The cold chamber of a benchtop centrifuge needs a liner that users can wipe clean. Heights are from its inner floor; positions are from the rotor's axis.

- Swinging carriers sweep out to a radius of 147 mm.
- The motor, with a 116 mm flange, is lifted out through the floor.
- A rubber boot is bonded to the flat floor between radii of 61 and 72 mm.
- A cooling coil, 309.9 mm inside, lies round the wall from 38 to 148 mm up and must touch it.
- A gasket seals the rim at height 162 to the edge of a 324 mm hole in the cabinet's deck, just above it.
- A 6 mm probe stem passes the floor 112 mm ahead of the axis.
- Foam backs the outside. A separate guard catches fragments.
- 4 °C, condensate, spilled samples, 70% ethanol.
- Yearly need: 600.

This is a round, wet, cold shell with little load on it. Stainless 304 stands the spills and the ethanol. At 600 a year it is spun, which needs a mandrel and not a set of press tools. A 0.91 mm sheet is enough, because foam supports it and the guard does the catching.

The inner radius is 154 mm, 7 mm outside the carriers' sweep; more would make the whole machine wider. The outside then measures 309.8 mm and fits the coil closely enough to solder.

The corner at the floor has a 20 mm radius. The metal flows round it in spinning, a cloth reaches into it, and it ends well below the lowest turn of the coil, which so lies on straight wall.

The floor's hole is 120 mm, 2 mm clear of the motor's flange all round. At the top a lip turns out to 322 mm and gives the gasket a seat.

The model, in CadQuery:

```python
"""Bowl."""

import cadquery as cq

BOWL_R, BOWL_T, BOWL_Z, BOWL_RIM, BOWL_CORNER, BOWL_LIP = 154, 0.91, 140, 302, 20, 161
MOTOR_HOLE_D = 120
PROBE_AT = (0, -112)

LIP_BEND = 3
lip_z = BOWL_RIM - BOWL_Z

# The bowl's inner face, from the motor hole to the edge of its lip, then back along the outside
profile = (
    cq.Workplane("XZ")
    .moveTo(MOTOR_HOLE_D / 2, 0)
    .lineTo(BOWL_R - BOWL_CORNER, 0)
    .tangentArcPoint((BOWL_R, BOWL_CORNER), relative=False)
    .lineTo(BOWL_R, lip_z - LIP_BEND)
    .tangentArcPoint((BOWL_R + LIP_BEND, lip_z), relative=False)
    .lineTo(BOWL_LIP, lip_z)
    .lineTo(BOWL_LIP, lip_z - BOWL_T)
    .lineTo(BOWL_R + LIP_BEND, lip_z - BOWL_T)
    .tangentArcPoint((BOWL_R + BOWL_T, lip_z - LIP_BEND), relative=False)
    .lineTo(BOWL_R + BOWL_T, BOWL_CORNER)
    .tangentArcPoint((BOWL_R - BOWL_CORNER, -BOWL_T), relative=False)
    .lineTo(MOTOR_HOLE_D / 2, -BOWL_T)
    .close()
)
bowl = profile.revolve(360, (0, 0), (0, 1))

probe_hole = cq.Workplane("XY").center(*PROBE_AT).circle(6.2 / 2).extrude(-BOWL_T)

result = bowl.cut(probe_hole)
```
